- Joins the fork bars of a stacker's carriage to the rollers that run in its mast. Left and right, 40 a year.
- Datum: roller line (y = 0, forks toward +y) and floor, carriage lowered.
- Two roller stubs, each with a 24.9 mm spigot 12 mm long, at y = 0, z = 245 and 605.
- Two fork bars with their back faces at y = 81: one from z = 116 to 226, the other from 413 to 523. For the forks' hooks, the lowest 13 mm of the lower bar and the top 13 mm of the upper are cut back to y = 105.
- A chain anchor plate meets the inner face at z = 300 to 319, between y = -38 and 75.
- Room: y from -45 to the bars, z up to 660. From z = 635 up, the backrest takes y = 74.6 to 81.
- Load: 1,500 kg, 756 mm ahead of the roller line and up to 50 mm off centre, which puts 6.6 kN m on one cheek.

Everything meets this plate on edge or in a hole, so it is flat: 25.4 mm S355, laser-cut, with the two stub holes drilled. That thickness takes the whole 12 mm spigot.

The front edge is straight, from z = 136 to 583. It gives the lower bar 90 mm of weld length and the upper bar 97 mm, from z = 413 to the cut behind its lip at 510. Over most of its height the plate is 119 mm deep. Even if one section took the whole 6.6 kN m, it would see 6.6 kN m / (25.4 × 119² / 6) = 110 MPa. Through the lower stub hole, 3.16 × 10⁶ mm⁴ remain and the rear edge lies 65.2 mm from the neutral axis, which makes it 136 MPa; S355 of this thickness yields at 345 MPa.

The top runs 42 mm past the upper roller's centre, so 29.5 mm of steel remains above its 25 mm hole. The lower rear corner is cut off at a slant, and four corners are rounded to 20 mm. The plate has no hand, so one piece serves both sides.

The part in FreeCAD (millimetres):

```python
"""Carriage cheek."""

import FreeCAD as App
import Part
from FreeCAD import Vector

HEAVY = 25.4
CARRIAGE_ROLLER_Z = (245, 605)
BAR_Y = 81
BAR_Z = 116
BAR_SPAN = 407


def make_carriage_cheek():
    top = CARRIAGE_ROLLER_Z[1] + 42
    square = [(BAR_Y, BAR_Z + 20), (BAR_Y, BAR_Z + BAR_SPAN + 60)]
    rounded = [(40, top), (-38, top), (-38, CARRIAGE_ROLLER_Z[0] - 42), (35, BAR_Z + 20)]

    points = [Vector(-HEAVY / 2, y, z) for y, z in square + rounded]
    outline = Part.Face(Part.makePolygon(points + points[:1]))
    part = outline.extrude(Vector(HEAVY, 0, 0))

    corners = [Vector(0, y, z) for y, z in rounded]
    edges = [e for e in part.Edges if any(e.CenterOfMass.distanceToPoint(c) < 0.01 for c in corners)]
    part = part.makeFillet(20, edges)

    holes = [Part.makeCylinder(25 / 2, 2 * HEAVY, Vector(-HEAVY, 0, z), Vector(1, 0, 0)) for z in CARRIAGE_ROLLER_Z]
    return part.cut(holes)


result = make_carriage_cheek()
Part.show(result)
```
